The rear floor of a small mobile robot's mild-steel frame joins castors, bumper and load posts. Positions are in mm from the floor point between the drive wheels: x forward, y left, z up.

- Underside at z = 108, on the bumper band's upper edge: outer line x = −339.5 and y = ±232, corners R60.
- Front edge against a cross member's face at x = −102.
- Castor pads below, at (−247, ±138). M8 screws on 51.5 (x) × 61.5 rise 1.5 above the pads; with an even load each castor pushes up with 160 N, or 320 N if only two touch the floor.
- Posts of 20 × 40 above, at (−148, ±176), each bringing 123 N when the payload is spread evenly.
- Outer shell: inner faces at y = ±238.5, M5 screws at x = −129 and −223, z = 122.5. Their nuts have 1 mm heads.
- Electronics on M5 studs at (−170 and −314, ±138); a charger on M4 screws at (−132, ±50).
- M6 buffer studs at (−114, ±125); an M12 cable gland at (−143, 213).
- Indoors; 200 a year.

This floor carries castor forces to posts that stand about 100 mm away, and holds the shell's screws at its sides. One sheet of 3 mm mild steel does both. It is laser cut, bent, welded to its neighbours and powder coated with them.

- Apart from the side flanges, the outline stays 0.5 mm inside the bumper band's outer line, which leaves a ledge for the weld.
- Flanges turned up at both sides reach z = 137 and hold the shell's rivet nuts in 7 mm holes. Their outer faces are at y = ±237.5, so the 1 mm nut heads just meet the shell.
- The flanges run only from x = −112 to −240, past both screws and clear of the round corners.
- Holes of 9 mm over the castor pads clear the screws' tips and let the tap run through.
- The M5 and M4 places get holes for press-in nuts, so nobody has to hold a nut underneath. The buffers and the cable gland pass through plain holes.

The model, in OpenSCAD:

```openscad
// Rear pan.

$fn = 192;

SIDES = [1, -1];  // left then right
CLEAR_6 = 6.6;  // clearance holes for screws
CLEAR_8 = 9;
CLINCH_HOLE_4 = 5.4;
CLINCH_HOLE_5 = 6.4;
RIVET_HOLE = 7;
RIVET_HEAD_H = 1;
LENGTH = 729;
FLANK_Y = 240;
SKIN = 1.5;
INNER_Y = FLANK_Y - SKIN;
SHELL_SCREW_X = [129, 223];
LOW_SCREW_Z = 122.5;
BUMPER_DEPTH = 25;
BAND_X = LENGTH / 2 - BUMPER_DEPTH;
BAND_R = 60;
LEAD_X = 143;
CASTOR_X = 247;
CASTOR_Y = 138;
CASTOR_H = 100;
CASTOR_HOLES = [51.5, 61.5];
PLATE = 8;  // pads, lugs, shelves, rails and the scanner's bracket
FRAME_Y = INNER_Y - RIVET_HEAD_H;  // the shells slide on clear of the frame, and spring over the rivet nuts' heads low on their skirts
PAN_Z = CASTOR_H + PLATE;
PAN_T = 3;
PAN_FLANGE_X = [112, 240];
PAN_FLANGE_TOP = 137;
CROSS_X = 100;
CROSS_T = 2;
PAN_X0 = CROSS_X + CROSS_T;
GLAND_HOLE = 12.2;
LEAD_Y = 213;
ARM_Y = 154;
SHELF_W = 58;
ROD_Y = ARM_Y - SHELF_W / 2;
BUFFER_X = -114;
RISERS = [for (x = [-170, -314], s = SIDES) [x, s * 138]];
EAR_L = 10;
CHARGE_MODULE_L = 90;
MODULE_X = -132;
MODULE_SCREWS = [for (s = SIDES) [MODULE_X, s * (CHARGE_MODULE_L + EAR_L) / 2]];
BUFFERS = [for (s = SIDES) [BUFFER_X, s * ROD_Y]];
eps = 0.01;

// A channel's outline: half width y, from bottom z up to top, with round lower corners.
module trough(y, z, top, r) {
    hull() {
        for (s = SIDES)
            translate([s * (y - r), z + r]) circle(r);
        translate([-y, z + r]) square([2 * y, top - z - r]);
    }
}

// The section of the sheet, bent up at each side with inside radius r.
module bent_section(y, z, top, t, r) {
    difference() {
        trough(y, z, top, r + t);
        trough(y - t, z + t, top + eps, r);
    }
}

// The floor's outline from start to the nose at x, with round corners at the nose.
module nose_plan(start, x, y, r) {
    hull() {
        for (s = SIDES)
            translate([-x + r, s * (y - r)]) circle(r);
        translate([-x + r, -y]) square([x - r - start, 2 * y]);
    }
}

// Holes of diameter d down through the floor.
module floor_holes(spots, d) {
    for (p = spots)
        translate([p[0], p[1], PAN_Z - eps])
            cylinder(d = d, h = PAN_T + 2 * eps);
}

// Half the floor, with a flange turned up on each side for the shell's screws.
module pan() {
    difference() {
        union() {
            translate([0, 0, PAN_Z])
                linear_extrude(PAN_T)
                    nose_plan(PAN_X0, BAND_X - 0.5, FRAME_Y - 2 * PAN_T, BAND_R - 0.5);
            translate([-PAN_FLANGE_X[1], 0, 0])
                rotate([90, 0, 90])
                    linear_extrude(PAN_FLANGE_X[1] - PAN_FLANGE_X[0])
                        bent_section(FRAME_Y, PAN_Z, PAN_FLANGE_TOP, PAN_T, PAN_T);
        }
        for (s = SIDES, x = SHELL_SCREW_X)
            translate([-x, s * (FRAME_Y - PAN_T / 2), LOW_SCREW_Z])
                rotate([90, 0, 0])
                    cylinder(d = RIVET_HOLE, h = PAN_T + 2 * eps, center = true);
        floor_holes([[-LEAD_X, LEAD_Y]], GLAND_HOLE);
        // room for the tap and for the tips of the castors' screws
        floor_holes([for (s = SIDES, i = SIDES, j = SIDES)
            [-CASTOR_X + i * CASTOR_HOLES[0] / 2, s * CASTOR_Y + j * CASTOR_HOLES[1] / 2]], CLEAR_8);
    }
}

difference() {
    pan();
    floor_holes(RISERS, CLINCH_HOLE_5);
    floor_holes(MODULE_SCREWS, CLINCH_HOLE_4);
    floor_holes(BUFFERS, CLEAR_6);
}
```
